The lid of an outdoor connector swings on this part. Two plastic cheeks, each 3.5 mm thick and 40 mm apart over their outsides, have holes of 4.92 mm. Between them turn the lid's two eyes, bored 5.3 mm and almost touching the cheeks. A spring coil with an inside of 7.3 mm sits round the middle.

It goes in from one side after lid and spring are in place, and must then stay put without a second fastener. Around the hole on the entry side there is a flat area about 12 mm across. When someone leans on the open lid, the eyes push on it with about 700 N in all. It lives in rain and washdown for years. One per connector, 10,000 a year.

Rain and an exposed position call for stainless steel, 304. At 10,000 a year cold heading from wire is quick and wastes almost nothing.

The shank is 5 mm. In the 4.92 mm cheek holes that is a press fit of 0.08, and the lid's 5.3 mm eyes still turn freely on it. A knurl rolled under the head after forming adds to the grip. The load splits between the cheeks: 350 N on 5 x 3.5 mm is 20 MPa on the plastic, while the steel shears at only 18.

The head is 8.5 mm across and 1.6 high, and it stops the pin at the right depth. It needs about 4 mm of wire, less than one diameter, so a single blow forms it. Its edge is bevelled so that it doesn't snag.

Under the head the pin runs the full 40 mm across the cheeks, then tapers over 0.8 mm to find the eyes, the coil and the far hole.

The part in build123d (millimetres):

```python
"""Hinge pin."""

from build123d import *

EDGE = 0.8
BRACKET_W = 40
HINGE_D = 5
HEAD_D = 8.5
HEAD_H = 1.6
HINGE_PIN = [(0, HEAD_H), (HEAD_D / 2 - 0.3, HEAD_H - 0.3), (HEAD_D / 2, HEAD_H - 0.6), (HEAD_D / 2, 0), (HINGE_D / 2, 0),
             (HINGE_D / 2, -BRACKET_W), ((HINGE_D - EDGE) / 2, -BRACKET_W - EDGE), (0, -BRACKET_W - EDGE)]


def turned(*points):
    """A solid of revolution about z from (radius, z) corners."""
    with BuildPart() as body:
        with BuildSketch(Plane.XZ):
            Polygon(*points, align=None)
        revolve(axis=Axis.Z)
    return body.part


result = turned(*HINGE_PIN)
```
